- Job: the four upright walls of a small outdoor rover, between floor and deck.
- Datum: the walls' lower edge and the body's middle.
- Floor and deck are ABS, 176 x 351 mm with R3 corners. Each has a 1 mm high step, 172.7 x 347.7, that enters the walls. The walls are 77 high.
- Four wheel legs, two per long side, 125 either side of the middle. Each has a hook, 6 wide and 5.3 high, that enters and slides up until its neck lies 55.5 to 58.5 up. A 5.9 x 4.5 plug passes below the neck.
- Two 2.2 mm screws per leg, 18 up and 8.4 apart, go into a metal plate inside. That plate sets the leg's height.
- Rear wall, 39 up: two 20 mm switches, 3 and 53 right of the middle seen from behind, and an 8 mm socket at 28.
- Loads: a 100 N hand on the deck; about 70 N squeezing the wall at a leg.
- Sun, dust, showers. 100 a year.

The walls are one band of 1.5 mm ABS sheet, laser-cut flat with every opening in it, folded hot round a form and cemented at its ends in the rear wall. At 100 a year a mould for a 351 mm box would not pay, and a folded band has one seam where four separate walls would have four. ABS also takes solvent cement to an ABS floor. But plain ABS yellows and turns brittle in the sun, so the sheet has a UV-stable cap of ASA on its outer face, 1.5 mm thick in all. Its inner face, which meets the floor's step, stays ABS for the cement. The band is cut with the cap up and the openings as seen from outside, since those in the rear wall are not symmetrical.

The form sets the inside, so the 1 mm steps of floor and deck enter with 0.15 mm of play all round. The outer corners are R3.

Each leg has a window 8 wide and 12.1 high. The hook's neck ends up 0.6 mm below its top edge, which leaves 8.5 mm under the neck for the plug. The screw holes are 3.4 mm for 2.2 mm screws, because the plate inside places the leg and the wall must not fight it. The wall should only be squeezed between leg and plate, so the window's top edge lies at 59.1 and has the same 0.6 mm of play as the screw holes. With the edge at 58.5, right on the hook's neck, a wall that sits a little low would hold the leg down against its plate. The leg reaches 61 up and covers the window. The rear wall has two 20 mm holes and one of 8.2.

The model, in build123d:

```python
"""Shell. The four walls, folded from one strip and cemented into the floor's rebate."""

from build123d import *

BODY_L, BODY_W, EDGE_R = 351, 176, 3
FLOOR_Z = 26
DECK_Z = 105
WALL = 1.5  # ABS sheet, with its ASA cap outside
SPIGOT = 1
RIM_Z, WALL_TOP = FLOOR_Z - SPIGOT, DECK_Z - EDGE_R  # the walls' lower and upper edges, above the ground
M3_CLEAR = 3.4
WHEELBASE = 250
WHEEL_D = 65
LEG_SCREWS = [(-4.2, 10.5), (4.2, 10.5)]  # driven from outside, behind the wheel
WINDOW_W = 8
WINDOW_Y = (39.5, 51.6)  # up from the axle; the top edge clears the hook's neck by 0.6, as the screw holes clear their screws
PANEL_Z, ROCKERS_X, JACK_X, ROCKER_HOLE, JACK_HOLE = 64, (-53, -3), -28, 20, 8.2  # in the rear wall: main and stop switch, charge socket
LEGS = {"right front": (-1, -1), "left front": (1, -1), "right rear": (-1, 1), "left rear": (1, 1)}
LEG_PLACES = [Plane((s * BODY_W / 2, e * WHEELBASE / 2, WHEEL_D / 2), x_dir=(0, s, 0), z_dir=(s, 0, 0)).location for s, e in LEGS.values()]
REAR_WALL = Plane((0, BODY_L / 2, PANEL_Z), x_dir=(-1, 0, 0), z_dir=(0, 1, 0)).location


def body_outline(inset=0):
    with BuildSketch() as outline:
        RectangleRounded(BODY_W - 2 * inset, BODY_L - 2 * inset, EDGE_R - inset)
    return outline.sketch


def leg_window(play=0):
    with BuildSketch() as window:
        with Locations((0, WINDOW_Y[1])):
            RectangleRounded(WINDOW_W + play, WINDOW_Y[1] - WINDOW_Y[0] + play, 1, align=(Align.CENTER, Align.MAX))
    return window.sketch


def wall_openings():
    """Each opening in the walls: its place on the outside, and its outline."""
    with BuildSketch() as leg:
        add(leg_window())
        with Locations(*LEG_SCREWS):
            Circle(M3_CLEAR / 2)  # wide, since each leg takes its place from the floor, by its backing plate
    with BuildSketch() as rear:
        for x, d in [(x, ROCKER_HOLE) for x in ROCKERS_X] + [(JACK_X, JACK_HOLE)]:
            with Locations((-x, 0)):
                Circle(d / 2)
    return [(Pos(0, 0, -RIM_Z) * place, leg.sketch) for place in LEG_PLACES] + [(Pos(0, 0, -RIM_Z) * REAR_WALL, rear.sketch)]


with BuildPart() as shell:
    extrude(body_outline(), amount=WALL_TOP - RIM_Z)
    extrude(body_outline(WALL), amount=WALL_TOP - RIM_Z, mode=Mode.SUBTRACT)
    for place, outline in wall_openings():
        extrude(outline.moved(place), amount=2 * WALL, both=True, mode=Mode.SUBTRACT)

result = shell.part
```
